A rack with aerials, lamps and cameras sits on the cab roof, on four short supports. Please design the support.

Datum is the roof's outer face, a 3 mm steel sheet. The rack's underside is 70 above it. The rack is 6 thick, has 11 mm holes, and is held from above by M10 × 20 bolts, so that it can be taken off for transport. Rain must not get through the roof at the supports.

Rack and equipment weigh about 55 kg. Allow three times that weight in any direction for rough ground, shared by the four. Yearly quantity: 40.

Each support sees 55 × 9.81 × 3 / 4, about 400 N, which at 70 mm height is 28 N m at the root. A solid post of 30 mm diameter carries that at 11 MPa. The diameter really comes from the M10 thread, which keeps 10 mm of steel round it, and from the length of weld on a thin roof.

It is turned from S235 bar, 70 mm long, with a 1 mm chamfer at the top, and welded to the roof.

The bolt passes the 6 mm rack and enters 14 mm. The thread is 22 mm deep, so the bolt cannot bottom. The hole ends about 30 mm down, inside solid metal, so the roof is not pierced. The 3 mm sheet, not the post, is the soft part of this joint.

The part in build123d (millimetres):

```python
"""Rack post."""

from build123d import *

POST_D = 30
CAB_TOP = 2940
PANEL_SUNK = 6
ROOF_Z = CAB_TOP - PANEL_SUNK
RACK_Z = 3010
RACK_T = 6


def outline(points):
    with BuildSketch() as sketch:
        Polygon(*[p[:2] for p in points], align=None)
        for p in points:
            if len(p) > 2 and p[2]:
                fillet(sketch.vertices().sort_by_distance((p[0], p[1], 0))[0], p[2])
    return sketch.sketch


def tapped(at, into, d, depth):
    """A blind hole with its drill point; the thread is plain, at the major diameter."""
    core = d - {8: 1.25, 10: 1.5, 12: 1.75, 16: 2, 20: 2.5}[d]
    drilled = depth + d / 2
    section = outline([(0, 0), (d / 2, 0), (d / 2, depth), (core / 2, depth), (core / 2, drilled), (0, drilled + 0.3 * core)])
    plane = Plane(at, z_dir=into)
    revolve(plane.location * (Plane.XZ * section), axis=Axis(at, into), mode=Mode.SUBTRACT)


def turned(points, axis=Axis.Z, mode=Mode.ADD):
    """Revolves (radius, z) points about z, or (x, radius) points about x."""
    revolve(Plane.XZ * outline(points), axis=axis, mode=mode)


def post(height, d=POST_D):
    turned([(0, 0), (d / 2, 0), (d / 2, height - 1), (d / 2 - 1, height), (0, height)])
    tapped((0, 0, height), (0, 0, -1), 10, 22)


with BuildPart() as stub:
    post(RACK_Z - RACK_T - ROOF_Z)

result = stub.part
```
